The hand nut of a bicycle's quick release needs a metal heart that takes the rod's 4,000 N and bites into the frame. The rod is M5 x 0.8 and may pass right through. With the frame's face as datum, a plastic hand grip surrounds the piece from 0.6 to 16.1 mm outward, up to 19.6 mm across, and must be able to turn it and hold it lengthwise. A coil spring 8.4 mm across has to seat inside, pushing outward, and the hollow axle can reach to within 0.5 mm of the frame's face. The nut is set by hand outdoors. Make 200,000 a year.

Plastic would creep under 4,000 N, so the whole load path stays in steel: C10C, cold formed, tapped, with coined teeth that are case hardened. On a plain, round outside the grip would turn it only by shrinking tight onto it. That is not enough: plastic relaxes, and the grip could then spin on the steel or pull off outward, where no shoulder would hold it. So the grip is moulded into 24 grooves along the cup, 0.5 mm deep, and into one round the stem, as deep and 1 mm wide. At 20 MPa, a modest pressure for nylon, the grooves along the cup hold 24 x 0.5 x 3 x 20 x 6 N mm, a little over 4 N m, and the one round the stem holds π x (4² - 3.5²) x 20, about 236 N. Fingers manage about 1 N m and 100 N on a grip this small. Forty radial teeth, 0.3 mm high, press on the frame from a flange 16.5 mm across. Behind it a 12.5 mm cup holds the spring in a 9 mm well, and an 8 mm stem carries most of the thread. The thread is 6.8 mm long, so its mean shear is 4,000 / (π x 5 x 6.8 x 0.875), about 43 MPa. The groove round the stem leaves 1 mm of steel over the thread. At an even share, the 2.5 mm of thread from there outward press through it with about 1,470 N, on 18.8 mm², or 78 MPa. The steps from flange to cup to stem give the grip shoulders to close round, which stop it from sliding toward the frame; the groove round the stem stops it from sliding away. The steps also shrink in one direction, and the grooves along the cup run out at its outer end, so the piece leaves its die along the axis. The groove round the stem is turned afterwards. The piece is 11.1 mm long over the teeth, which leaves plastic beyond its end.

CAD program (FreeCAD, mm):

```python
"""Nut insert. z points outward from the frame, whose face is at z = -0.6, at the teeth's crests."""

import FreeCAD as App
import Part
from FreeCAD import Vector

WIDTH, AXLE_END = 135, 5  # standard width of a rear frame
GRIP_TEETH, GRIP_H, GRIP_CREST, GRIP_ROOT, GRIP_FROM = 40, 0.3, 0.06, 0.4, 5.4  # coined teeth that bite the frame
ROD_D = 5
CAP_FACE = 145
CAP_GRIP_TO = 7.5
NUT_FACE = -9.7
INSERT_D, INSERT_RIM, INSERT_PROUD, INSERT_CUP_D, INSERT_CUP, INSERT_STEM_D, INSERT_L = 16.5, 1.4, 0.6, 12.5, 5, 8, 10.5
FLUTES, FLUTE_FROM, FLUTE_DEPTH = 24, 2, 0.5  # grooves along the cup, by which the grip turns the insert
NECK_FROM, NECK_TO, NECK_D = 8, 9, 7  # groove round the stem, which keeps the grip from pulling off
WELL_D, WELL_DEPTH = 9, 3.4  # the spring's seat; 3.4 is the depth of a like seat in the cap at the rod's other end, and this one is 4.3 deep, both from the teeth's crests
SPRING_L = CAP_FACE + WELL_DEPTH - WIDTH - AXLE_END
INSERT_WELL = SPRING_L + AXLE_END + NUT_FACE

ORIGIN, Z_AXIS = Vector(0, 0, 0), Vector(0, 0, 1)


def polygon_face(points):
    """A flat face bounded by straight lines through the points."""
    return Part.Face(Part.makePolygon([*points, points[0]]))


def polar_array(shape, start, count):
    """Copies of the shape spaced evenly round the z axis, the first one turned by start degrees."""
    return Part.makeCompound([shape.rotated(ORIGIN, Z_AXIS, start + i * 360 / count) for i in range(count)])


def grip_teeth(outer):
    """A ring of radial vee teeth, with their crests at z = 0 and their roots on the face z = GRIP_H."""
    profile = [(-GRIP_CREST / 2, 0), (GRIP_CREST / 2, 0), (GRIP_ROOT / 2, GRIP_H), (-GRIP_ROOT / 2, GRIP_H)]
    tooth = polygon_face([Vector(GRIP_FROM, y, z) for y, z in profile]).extrude(Vector(outer - GRIP_FROM, 0, 0))
    return polar_array(tooth, 0, GRIP_TEETH)


def flutes():
    """Vee grooves along the cup, closed toward the frame and open outward, so that the die can form them."""
    r, over = INSERT_CUP_D / 2, 0.1  # the cutter stands a little proud of the cup
    profile = [(r - FLUTE_DEPTH, 0), (r + over, -FLUTE_DEPTH - over), (r + over, FLUTE_DEPTH + over)]
    flute = polygon_face([Vector(x, y, FLUTE_FROM) for x, y in profile]).extrude(Vector(0, 0, INSERT_CUP + 1 - FLUTE_FROM))
    return polar_array(flute, 180 / FLUTES, FLUTES)


INSERT_FACE = GRIP_H - INSERT_PROUD
INSERT_OUTSIDE = [(INSERT_D / 2, INSERT_FACE), (INSERT_D / 2, INSERT_RIM), (INSERT_CUP_D / 2, INSERT_RIM), (INSERT_CUP_D / 2, INSERT_CUP),
                  (INSERT_STEM_D / 2, INSERT_CUP + 1), (INSERT_STEM_D / 2, NECK_FROM), (NECK_D / 2, NECK_FROM), (NECK_D / 2, NECK_TO),
                  (INSERT_STEM_D / 2, NECK_TO), (INSERT_STEM_D / 2, INSERT_L)]
INSERT_INSIDE = [(ROD_D / 2, INSERT_L), (ROD_D / 2, INSERT_WELL), (WELL_D / 2, INSERT_WELL), (WELL_D / 2, INSERT_FACE)]

body = polygon_face([Vector(x, 0, z) for x, z in INSERT_OUTSIDE + INSERT_INSIDE]).revolve(ORIGIN, Z_AXIS, 360)
body = body.cut(flutes())
teeth = grip_teeth(CAP_GRIP_TO).translated(Vector(0, 0, -INSERT_PROUD))

result = body.fuse(teeth)
Part.show(result)
```
